We need the tube that joins the shoulder end of a robot's upper arm to its elbow end, 1,000 a year. The two heads present flat faces 193 mm apart, each with a spigot 96.9 mm across and 15 mm long, holding ten equally spaced radial M4 threads, cut right through its wall 7.5 mm from the face, in line at both ends; a rubber band 14 mm wide, 102 mm in bore and tapering outside from 110 mm at the face to 107 before stretching, must cover the countersunk M4 x 10 screws. The tube carries up to 270 N m of bending when a joint's brake slips, lets a loose wire bundle through, keeps out dust and splashes at both joints, and may be no more than 110 mm across.

Bending is modest, so the wall follows from casting and from the sockets. I cast the tube in A356 in a metal die round a sand core, then machine both ends and paint it with the sockets, end faces and countersinks masked, since a coat of paint would take up the play on the spigot.

Each end has a 97 mm bore, which slides over the spigot with 0.055 mm of radial play. Inboard of the screws lies a groove 1.1 mm deep for a 1.5 mm O-ring. The ring is squeezed to about 1.16 mm, and the tube's screw holes stay outside the seal. The spigot's threads open into the arm behind the ring, so the screws must go in with liquid thread lock, which seals them.

The band's seat is 104.6 mm across, so the 102 mm band grips by stretching 2.5%. Stretched, it stands about 1.2 mm further out, some 112 mm across at the face; the tube itself is 107 mm at its widest. The countersinks are sunk 0.35 mm further, which keeps the screw heads under the band.

Between the ends the outside narrows to 93 mm and the inside to 84, leaving 4.5 mm of wall and saving metal. The thinnest ring is 2.7 mm, over the O-ring groove. There 270 N m gives about 13 MPa. The most loaded screw sees 2 × 270 / (10 × 0.0485) = 1,113 N.

The part in FreeCAD (millimetres):

```python
"""Upper arm tube."""

import FreeCAD as App
import Part
from FreeCAD import Vector

UPPER_ARM = 329
LEAD = 0.4  # lead-in chamfer
BAND, SOCKET, TUBE_SCREW = 14, 15, dict(d=4, inset=7.5)  # band's width, spigot's length
TUBE_SEAL = dict(groove=(11.4, 13.5), depth=1.1)  # O-ring in each socket, inboard of the screws
UPPER_END = dict(face=68, band_r=53.5, step_r=52.3, spigot_r=48.5, screws=10)
UPPER_TUBE = dict(ends=(UPPER_END, UPPER_END), length=UPPER_ARM - 2 * UPPER_END["face"], waist_r=46.5, wall=4)
CLEAR = {2: 2.4, 3: 3.4, 4: 4.5, 6: 6.6}
SUNK_HEAD = 2.24  # ISO 10642, in diameters

Y, Z = Vector(0, 1, 0), Vector(0, 0, 1)


def radial(r, angle, z):
    """A place on a round wall, looking outward."""
    return App.Placement(Vector(), App.Rotation(Z, angle)) * App.Placement(Vector(r, 0, z), App.Rotation(Y, 90))


def polyline(*points):
    """The line through points (r, z)."""
    return Part.makePolygon([Vector(r, 0, z) for r, z in points])


def arc(*points):
    """The arc through three points (r, z)."""
    return Part.Arc(*[Vector(r, 0, z) for r, z in points]).toShape()


def turned(wire):
    """The round piece with this half section."""
    return Part.Face(wire).revolve(Vector(), Z, 360)


def ring(r0, r1, z0, z1):
    return turned(polyline((r0, z0), (r1, z0), (r1, z1), (r0, z1), (r0, z0)))


def drilled(places, d, depth, sink):
    """What countersunk holes take away, each going down from its place. sink: the countersink's d."""
    r, mouth = d / 2, sink / 2
    tool = turned(polyline((0, 0.5), (mouth, 0.5), (mouth, 0), (r, r - mouth), (r, -depth), (0, -depth), (0, 0.5)))
    return [tool.transformed(place.toMatrix()) for place in places]


def round_the_end(end, r, at):
    """The places of the radial screws of an arm tube."""
    return [at * radial(r, 360 * k / end["screws"], TUBE_SCREW["inset"]) for k in range(end["screws"])]


def tube_ends(tube):
    return zip(tube["ends"], (App.Placement(), App.Placement(Vector(0, 0, tube["length"]), App.Rotation(Y, 180))))


def tube_arcs(tube):
    """Three points on the waisted outside, and three on the cored inside."""
    (a, b), length = tube["ends"], tube["length"]
    return ([(a["band_r"], BAND), (tube["waist_r"], length / 2), (b["band_r"], length - BAND)],
            [(a["spigot_r"] - 1, SOCKET + 1), (tube["waist_r"] - tube["wall"] - 0.5, length / 2),
             (b["spigot_r"] - 1, length - SOCKET - 1)])


def end_profile(end, z, way, outer, inner):
    """The half section's line round one end, from the outside to the inside."""
    return [outer, (end["step_r"], outer[1]), (end["step_r"], z), (end["spigot_r"] + LEAD, z), (end["spigot_r"], z + way * LEAD),
            (end["spigot_r"], inner[1]), inner]


tube = UPPER_TUBE

(a, b), length = tube["ends"], tube["length"]
outside, inside = tube_arcs(tube)
near = end_profile(a, 0, 1, outside[0], inside[0])
far = end_profile(b, length, -1, outside[2], inside[2])
section = Part.Wire([arc(*outside), *polyline(*far).Edges, arc(*reversed(inside)), *polyline(*reversed(near)).Edges])
arm = turned(section)

for end, at in tube_ends(tube):
    groove = ring(end["spigot_r"] - 0.5, end["spigot_r"] + TUBE_SEAL["depth"], *TUBE_SEAL["groove"])
    arm = arm.cut(groove.transformed(at.toMatrix()))
for end, at in tube_ends(tube):
    arm = arm.cut(drilled(round_the_end(end, end["step_r"] - 0.35, at), CLEAR[TUBE_SCREW["d"]], end["step_r"] - end["spigot_r"],
                          SUNK_HEAD * TUBE_SCREW["d"]))

result = arm
Part.show(result)
```
